The top half of a bench console's housing, 3,000 a year, closes on a 275 × 198 mm base rim, 33 mm above the bench in front and rising 10° rearward, with a tongue 1.8 mm high and 1.35 mm inside the skin. Its face slopes 20° from a front edge 42.5 mm up; from that edge and the centre line it takes a 131 × 102 mm touch screen showing 118 × 88 at (54, 99), a 133 × 22.5 × 1.3 mm keypad at (54, 26.25), a printer under a 96 × 109.4 mm lid at (−71.3, 98), and the base's screws at (±125, 36), (−125, 158) and (125, 138), where it meets the shell's bosses 14 mm under the face. Screws also hold the screen's bracket, 13.4 mm under the face, at (−16.5, 59), (−16.5, 139), (124.5, 77) and (124.5, 121), and the printer's cradle, 9 mm under it, at (−108.3, 28), (−34.3, 28), (−124.3, 111) and (−18.3, 111). Behind y = 159 it stores a 115 × 23 × 26.7 mm instrument with a 27.5 mm nose, under a hinged cover that oily hands may lean on with 30 N when open.

Screen, keypad, printer and stowed instrument all hang on one face, so I mould the shell in ABS with 2.5 mm walls; 3,000 a year pays for the mould. It draws square to the sloping face, and the screw bosses stand in that direction too, so no slides are needed. Only the hole for the cover's hinge pin runs across, and it is drilled.

The window is bevelled from 131 × 107 to 118 × 88 mm, and the screen sits behind a bezel 4 mm under the face. The keypad lies flush in a 1.3 mm recess; the wall steps inward behind it and so keeps its 2.5 mm.

The bay is 31 mm deep. Four ribs with sloped tops guide the instrument into a 116 mm space, 0.5 mm of play at each end. The cover's other hinge is a moulded 4 mm stub, above a window through which the core reaches its underside. Four ribs on the rear wall catch the open cover 10 mm out from the hinge, which shortens the lever of anyone leaning on it.

A plain wall would overlap the base's tongue by 1.15 mm and so hold the seam 1.8 mm open. The wall's inner edge therefore has a rebate all round, 2 mm high and starting 1.2 mm inside the skin, which leaves the tongue 0.15 mm of play at its side and 0.2 mm above. The rebate keeps to the wall: carried right across, it would take up to 0.7 mm off the ends of the two front case bosses, which seat on the base.

CAD program (CadQuery, mm):

```python
"""Upper shell, in the frame of its sloping face: x across from the centre line, y up the slope from the front edge, z square out of the face, not up from the bench."""

import math
import cadquery as cq

SIDES = (-1, 1)


def sin(degrees):
    return math.sin(math.radians(degrees))


def cos(degrees):
    return math.cos(math.radians(degrees))


def tan(degrees):
    return math.tan(math.radians(degrees))


def about(middle, size):
    return middle - size / 2, middle + size / 2


def grown(span, by):
    return span[0] - by, span[1] + by


def sided(span, side):
    return tuple(sorted(side * v for v in span))


def mid(span):
    return (span[0] + span[1]) / 2


WIDTH = 275
SLOPE = 20
NOSE_Z = 42.5  # where face and front wall would meet, above the bench
NOSE_R = 13
FACE_L = 193
EDGE_R = 3
WALL = 2.5
THIN = 2  # wall of lids and cradle
RIB_T = 1.5
ROOT_R, SEAT_R = 0.6, 0.25  # inside corners of the mouldings, and those in which another piece sits
SHELL_DRAFT = 2
SEAM_Z = 33  # seam of the shells at the front, above the bench
SEAM_SLOPE = 10
LAP, LAP_IN, LAP_PLAY = 1.8, 1.35, 0.15  # tongue of the base in the upper shell
GAP = 0.3  # round lids and doors
FACE = cq.Location((0, 0, NOSE_Z), (1, 0, 0), SLOPE)
SEAM = cq.Location((0, 0, SEAM_Z), (1, 0, 0), SEAM_SLOPE)
SEAM_ON_FACE = FACE.inverse * SEAM
BOSS_D = 6.6
PILOT = 2.3
CASE_SCREWS = [(side * 125, y) for side, rear in zip(SIDES, (158, 138)) for y in (36, rear)]  # behind the printer lid's swing, before the drive's bay
CASE_SEAT = -14
SCREEN_X, SCREEN_Y = 54, 99
WINDOW = (118, 88)
BEVEL, BEVEL_DEEP = (131, 107), 3
BEZEL_Z = -4
PANEL = (131, 102)  # outline of display and touch panel
TOUCH_T = 1.5
DISPLAY_T = 6.5
GASKET = (126, 98, 1)
SQUEEZED = 0.7  # gasket and pads, as fitted
TOUCH_Z = BEZEL_Z - SQUEEZED
DISPLAY_Z = TOUCH_Z - TOUCH_T
DISPLAY_BACK = DISPLAY_Z - DISPLAY_T
BRACKET_Z = DISPLAY_BACK - SQUEEZED
BRACKET_SCREWS = [(side * 70.5, y) for side, apart in zip(SIDES, (80, 44)) for y in about(0, apart)]
KEY_SHEET = (133, 22.5)
KEYS_Y = 15 + KEY_SHEET[1] / 2
FILM_T = 0.25
KEY_BOARD_T = 0.8
KEY_RECESS = KEY_BOARD_T + 2 * FILM_T
KEY_LEAD_X, KEY_LEAD_HOLE = 42, (16, 12)
BAY_X, BAY_Y, BAY_Z = -22.5, 159, -31  # left wall, front wall and floor of the bay that stores the drive
BAY_FENCES, BAY_FENCE_Y = (10, 90), 184.3
BAY_STOPS, BAY_STOPS_Y, BAY_STOP, BAY_LEAD_IN = (-12.5, 103.5), (164, 179), (3.8, 11), 2.4  # ribs for the end plates; the drive lies nose to the right
COVER_X = (-21.3, 134)
COVER_R = 4
COVER_PIVOT = (FACE_L + (-BAY_Z - COVER_R) * tan(SHELL_DRAFT) - COVER_R, BAY_Z + GAP + COVER_R)
COVER_STUB = 4
STUB_ROOT = 0.5
COVER_LUG = (127, COVER_X[1] - THIN - GAP)
COVER_PIN = (3, 8)
COVER_OPEN = 96
COVER_RESTS, REST_OUT = [mid(COVER_X) + 48.5 * (k - 1.5) for k in range(4)], 5.6  # ribs on the rear wall carry the open cover 10 from its hinge
LATCH_X = (112, 126)
LATCH_Z = -25.5
LID_W = 96
LID_Y = grown((43, 153), -GAP)
PRINTER_X = -23 - GAP - LID_W / 2
LID_RELIEF = 5  # the opening widens downward, where the lid's rear edge swings through it
DECK_Z = -9
CRADLE_SCREWS = [(side * x, y) for side in SIDES for x, y in ((37, 28), (53, 111))]


def post(at, d, root, tip, draft=0.5):
    """A round boss or cored hole along z that narrows from its root."""
    high = abs(tip - root)
    radii = (d / 2, d / 2 - high * tan(draft))
    if tip < root:
        radii = radii[::-1]
    return cq.Workplane(obj=cq.Solid.makeCone(radii[0], radii[1], high, cq.Vector(at[0], at[1], min(root, tip))))


def rounded(width, height, r):
    return cq.Sketch().rect(width, height).vertices().fillet(r)


def pad(x, y, root, tip, r, draft=1, tip_r=0):
    """A rounded pad or pocket along z that narrows from its root."""
    plane = cq.Plane((mid(x), mid(y), root), (1, 0, 0), (0, 0, math.copysign(1, tip - root)))
    shape = (
        cq.Workplane(plane)
        .placeSketch(rounded(x[1] - x[0], y[1] - y[0], r))
        .extrude(abs(tip - root), taper=draft)
    )
    if tip_r:
        shape = shape.faces(">Z" if tip > root else "<Z").edges().fillet(tip_r)
    return shape


def group(shapes):
    return cq.Workplane(obj=cq.Compound.makeCompound([shape.val() for shape in shapes]))


def side_prism(points):
    """A side view, extruded along x over more than the whole width."""
    return cq.Workplane("YZ", origin=(-WIDTH, 0, 0)).polyline(points).close().extrude(2 * WIDTH)


def seam_slab(low, high):
    """All that lies between two heights above the seam."""
    return (
        cq.Workplane(cq.Plane(SEAM_ON_FACE))
        .workplane(offset=low)
        .rect(4 * WIDTH, 4 * WIDTH)
        .extrude(high - low)
    )


def screw_bosses(body, places, root, tip):
    """Bosses for tapping screws, cored down to the wall, with a lead-in."""
    way = math.copysign(1, tip - root)
    for at in places:
        body = (
            body.union(post(at, BOSS_D, root - way / 2, tip, 0.75))
            .cut(post(at, PILOT, tip, root, 0.5))
            .cut(post(at, PILOT + 0.7, tip, tip - way, 25))
        )
    return body


def inside_corners(part):
    """The edges at which two faces of a part meet in a hollow corner."""
    solid = part.val()
    hollow = []
    for edge in solid.Edges():
        if edge.Length() <= 0.01:
            continue
        faces = edge.ancestors(solid, "Face").Faces()
        if len(faces) != 2:
            continue
        middle = edge.positionAt(0.5)
        a, b = [face.normalAt(middle).normalized() for face in faces]
        # beside a hollow corner, a step across the edge leads into the material
        if a.cross(b).Length > 0.3 and solid.isInside(middle + (a - b) * 0.01):
            hollow.append(edge)
    return hollow


def hood(inset):
    """The console's upper body, inset from its skin, running on below the seam."""
    low = -55 - inset
    nose = inset * (1 - sin(SLOPE)) / cos(SLOPE)
    half, lean, r = WIDTH / 2 - inset, 80 * tan(SHELL_DRAFT), max(EDGE_R - inset, 1)
    front = (nose, -inset)
    rear = (FACE_L - inset + inset * tan(SHELL_DRAFT), -inset)
    body = (
        side_prism([front, (nose + (low + inset) * tan(SLOPE), low), (FACE_L - inset - low * tan(SHELL_DRAFT), low), rear])
        .edges(cq.selectors.NearestToPointSelector((0, *front)))
        .fillet(NOSE_R - inset)
        .edges(cq.selectors.NearestToPointSelector((0, *rear)))
        .fillet(r)
    )
    flanks = (
        cq.Workplane(cq.Plane(SEAM_ON_FACE * cq.Location((0, 0, 0), (1, 0, 0), 90)))
        .workplane(offset=-2 * FACE_L)
        .polyline([(-half - lean, -80), (half + lean, -80), (half - lean, 80), (lean - half, 80)])
        .close()
        .extrude(4 * FACE_L)
    )
    return (
        body.intersect(flanks)
        .edges()
        .filter(lambda e: abs(e.Center().x) > half / 2 and e.Center().z > low + 1)
        .fillet(r)
    )


def lap_band(inset, high):
    """The slice of the hood just above the seam."""
    return (
        hood(inset)
        .intersect(seam_slab(-0.5, high))
        .faces(cq.selectors.DirectionMinMaxSelector(cq.Plane(SEAM_ON_FACE).zDir))
        .edges()
        .fillet(SEAT_R)
    )


def hood_room():
    return hood(WALL).cut(
        pad((BAY_X - WALL, WIDTH), (BAY_Y - WALL, 2 * FACE_L), 0, BAY_Z - WALL, 1.5 + WALL, tip_r=ROOT_R + WALL)
    )


def bay_stops():
    """Four ribs whose slopes lead the drive unit in between them."""
    long, high = BAY_STOP
    ribs = group(
        pad(x, about(y, RIB_T), BAY_Z, BAY_Z + high, 0.5)
        for x in map(sorted, zip(BAY_STOPS, grown(BAY_STOPS, long)))
        for y in BAY_STOPS_Y
    )
    left, right = grown(BAY_STOPS, BAY_LEAD_IN)
    lean = high * tan(30)
    lead_in = (
        cq.Workplane("XZ")
        .polyline([(left, BAY_Z + high), (right, BAY_Z + high), (right - lean, BAY_Z), (left + lean, BAY_Z)])
        .close()
        .extrude(-2 * FACE_L)
    )
    return ribs.cut(lead_in)


def bay_windows():
    """Where the mould's core reaches up into the bay: under the hinge stub, and under the edge that holds the latch."""
    low = BAY_Z - 12
    return [pad((BAY_X - 0.3, COVER_X[0] + THIN + 0.7), about(COVER_PIVOT[0], COVER_STUB + 2 * STUB_ROOT + 0.5), low, COVER_PIVOT[1], 0.5, 0.5),
            pad(grown(LATCH_X, 3), (BAY_Y - 2 * WALL, BAY_Y + 2), low, LATCH_Z, 0.8, 1)]


def rest_pads(top):
    """The ribs that carry the open cover, as drafted prisms from below the seam up to a height."""
    wall = FACE_L - BAY_Z * tan(SHELL_DRAFT)
    return [pad(about(x, THIN + 0.2), (FACE_L - 1, wall + REST_OUT + 0.1), BAY_Z - 15, top, 0.5, 0.5) for x in COVER_RESTS]


def cover_rests():
    """Their tops lie against the open cover's back wall, and their backs stand plumb over the seam."""
    wall, out, down = FACE_L - BAY_Z * tan(SHELL_DRAFT), REST_OUT + 0.2, 14
    tip = (wall + out, BAY_Z - out * tan(COVER_OPEN - 90 - SHELL_DRAFT))
    return (
        side_prism([(wall - 0.5, BAY_Z), (wall - 0.5, tip[1] - down), (tip[0] - down * tan(SLOPE), tip[1] - down), tip, (wall, BAY_Z)])
        .intersect(group(rest_pads(BAY_Z + 1)))
        .intersect(seam_slab(0, 2 * FACE_L))
    )


def cover_stub():
    """The cover's left hinge pin, with a radius at its root."""
    r, root = COVER_STUB / 2, COVER_X[0] - 0.1 - STUB_ROOT
    bulge = STUB_ROOT * (1 - cos(45))
    return (
        cq.Workplane("XY", origin=(0, *COVER_PIVOT))
        .moveTo(BAY_X - 1, 0)
        .lineTo(COVER_X[0] + THIN, 0)
        .lineTo(COVER_X[0] + THIN, r)
        .lineTo(root + STUB_ROOT, r)
        .threePointArc((root + bulge, r + bulge), (root, r + STUB_ROOT))
        .lineTo(BAY_X - 1, r + STUB_ROOT)
        .close()
        .revolve(360, (0, 0, 0), (1, 0, 0))
    )


def cover_lug():
    """The lug for the cover's right hinge pin; its flanks narrow upward."""
    wide, high = 2 * COVER_R - 0.7, 2 * COVER_R - 0.2
    y, top = COVER_PIVOT[0], wide / 2 - high / tan(88)
    return (
        side_prism([(y - wide / 2, BAY_Z), (y + wide / 2, BAY_Z), (y + top, BAY_Z + high), (y - top, BAY_Z + high)])
        .edges("|X and >Z")
        .fillet(COVER_R - 0.6)
        .intersect(pad(COVER_LUG, (0, 2 * FACE_L), BAY_Z - 1, 0, 0.5, 0.5))
    )


keys = about(SCREEN_X, KEY_SHEET[0] + 0.5), about(KEYS_Y, KEY_SHEET[1] + 0.5)
swing = GAP + WALL * tan(LID_RELIEF)

shell = hood(0).intersect(seam_slab(0, 2 * FACE_L)).cut(hood_room())
shell = shell.newObject(inside_corners(shell)).fillet(ROOT_R)

# bay for the drive unit, with its fences and end stops
shell = shell.cut(pad((BAY_X, WIDTH), (BAY_Y, 2 * FACE_L), 0, BAY_Z, 1.5, tip_r=ROOT_R))
for x in BAY_FENCES:
    shell = shell.union(pad(about(x, 20), about(BAY_FENCE_Y, RIB_T), BAY_Z, BAY_Z + 7, 0.5))
shell = shell.union(bay_stops())

# ribs that locate the screen; bosses of the bracket and the cradle, and those of the case, which are tied to the side walls
for side in SIDES:
    shell = shell.union(pad(about(SCREEN_X + side * (PANEL[0] / 2 + 0.85), 1.4), about(SCREEN_Y, 14), -WALL, BEZEL_Z - 6, 0.5))
    for x in (-50, 50):
        shell = shell.union(pad(about(SCREEN_X + x, 12), about(SCREEN_Y + side * (PANEL[1] / 2 + 0.85), 1.4), -WALL, BEZEL_Z - 6, 0.5))
shell = screw_bosses(shell, [(SCREEN_X + x, SCREEN_Y + y) for x, y in BRACKET_SCREWS], -WALL, BRACKET_Z)
shell = screw_bosses(shell, [(PRINTER_X + x, y) for x, y in CRADLE_SCREWS], -WALL, DECK_Z)
for x, y in CASE_SCREWS:
    shell = shell.union(pad(sided((abs(x), WIDTH / 2 - WALL + 0.8), math.copysign(1, x)), about(y, RIB_T), -THIN, -4 * WALL, 0.5))
shell = screw_bosses(shell, CASE_SCREWS, -WALL, CASE_SEAT)
shell = shell.newObject(inside_corners(shell)).fillet(ROOT_R)

# for the rear cover: the latch's window, a stub over a window in the floor, the rests and a lug
for window in bay_windows():
    shell = shell.cut(window)
shell = shell.union(cover_stub()).union(cover_rests()).union(cover_lug())
shell = shell.cut(
    cq.Workplane("YZ", origin=(COVER_LUG[0], *COVER_PIVOT))
    .circle(COVER_PIN[0] / 2)
    .extrude(COVER_LUG[1] - COVER_LUG[0])
)

# bezel and bevelled window
shell = shell.union(pad(about(SCREEN_X, GASKET[0] + 4.4), about(SCREEN_Y, GASKET[1] + 4.4), -THIN, BEZEL_Z, 3, 45))
shell = shell.cut(pad(about(SCREEN_X, WINDOW[0] + 0.1), about(SCREEN_Y, WINDOW[1] + 0.1), 0, BEZEL_Z, 1))
bevel = (
    cq.Workplane("XY", origin=(SCREEN_X, SCREEN_Y, 0))
    .placeSketch(
        rounded(*[w - 0.2 for w in WINDOW], 1).moved(cq.Location((0, 0, -BEVEL_DEEP))),
        rounded(*[2 * b - w for b, w in zip(BEVEL, WINDOW)], 1).moved(cq.Location((0, 0, BEVEL_DEEP))),
    )
    .loft(ruled=True)
)
shell = shell.cut(bevel)

# recess for the key sheet, the hole for its lead, and the printer's opening
shell = shell.union(pad(grown(keys[0], 2 * WALL), grown(keys[1], 2 * WALL), -THIN, -WALL - KEY_RECESS, 7, 65))
shell = shell.cut(pad(*keys, 0, -KEY_RECESS, 1.7, tip_r=SEAT_R))
shell = shell.cut(pad(about(SCREEN_X + KEY_LEAD_X, KEY_LEAD_HOLE[0]), about(KEYS_Y, KEY_LEAD_HOLE[1]), 0, -2 * WALL, 1.5))
shell = shell.cut(pad(about(PRINTER_X, LID_W + 2 * swing), grown(LID_Y, swing), -WALL, 0, 1 + swing, LID_RELIEF))

# rebate for the base's tongue; it keeps to the wall, clear of the front case bosses
shell = shell.cut(lap_band(LAP_IN - LAP_PLAY, LAP + 0.2).cut(hood(2 * WALL)))

result = shell
```
